A dry motor above a chiller's bath drives two impellers in the liquid below. Design the shaft that joins them. It has no bearing of its own.

All distances are downward from the motor's mounting face.

- Motor shaft: 8 mm, ending at 20 with a 0.8 mm chamfer. It has a short flat, 3.4 mm long, centred at 9 and 3 mm from the axis.
- Lip seal for a 14 mm shaft: from 11 to 18.
- Casing's top plate: a 15.6 mm hole at 117.
- Two impeller hubs, stacked from 132.5 to 154.5, with 8.15 mm bores and a flat 3.275 mm from the axis. They must be clamped together, yet come off for service.
- Bath floor: at 176.

Speed is 4,600 rpm and torque at most 0.2 N m. The lower end stands in water, glycol or ethanol, −30 to 80 °C. 2,000 are needed a year.

With no lower bearing, stiffness comes first. The seal needs 14 mm, and I keep that diameter down to the impellers. Continuing at the motor's 8 mm would be (14/8)⁴ = 9.4 times as flexible. The top plate's hole still leaves 0.8 mm all round.

The shaft is turned from 316 bright bar, which suits the liquid. A socket 16 mm deep takes the motor shaft and bottoms on its end, which sets the height. An M3 set screw, 5 mm from the shaft's upper end, meets the motor's flat. The wall there is 3 mm, enough for six turns of thread.

At the lower end, an 8 mm seat with a milled flat drives both hubs. It is 19.5 mm long, while the hubs measure 22. The nut on the M6 thread therefore clamps the hubs against the shoulder and can't run onto the seat first.

The model, in CadQuery:

```python
"""Pump shaft. z runs up from its lower end, which lies 162 mm below the motor's mounting face."""

import cadquery as cq

SHAFT_D, SHAFT_L, SEAT_D, SEAT_L, SEAT_FLAT, SHAFT_THREAD = 14, 158, 8, 19.5, 3.2, 10
MOTOR_SHAFT_D = 8
SOCKET_L = 16
SET_SCREW_AT = 5

SHOULDER_AT = SHAFT_THREAD + SEAT_L
SHAFT = [(0, 0), (2.3, 0), (3, 0.7), (3, SHAFT_THREAD - 2), (2.3, SHAFT_THREAD - 2), (2.3, SHAFT_THREAD), (SEAT_D / 2 - 0.4, SHAFT_THREAD),
         (SEAT_D / 2, SHAFT_THREAD + 0.4), (SEAT_D / 2, SHOULDER_AT), (SHAFT_D / 2 - 0.5, SHOULDER_AT), (SHAFT_D / 2, SHOULDER_AT + 1.5), (SHAFT_D / 2, SHAFT_L), (0, SHAFT_L)]

seat_flat = (
    cq.Workplane("XY", origin=(SEAT_FLAT, 0, SHAFT_THREAD))
    .box(7 - SEAT_FLAT, 14, SEAT_L, centered=(False, True, False))
)
set_screw = (
    cq.Workplane("YZ", origin=(0, 0, SHAFT_L - SET_SCREW_AT))
    .circle(3 / 2)
    .extrude(SHAFT_D)
)

shaft = (
    cq.Workplane("XZ")
    .polyline(SHAFT)
    .close()
    .revolve(360, (0, 0, 0), (0, 1, 0))
    .cut(seat_flat)
    .faces(">Z")
    .workplane()
    .hole(MOTOR_SHAFT_D + 0.02, SOCKET_L - 0.6)
    .faces(">Z")
    .workplane()
    .hole(MOTOR_SHAFT_D - 0.2, SOCKET_L)
    .cut(set_screw)
)

result = shaft
```
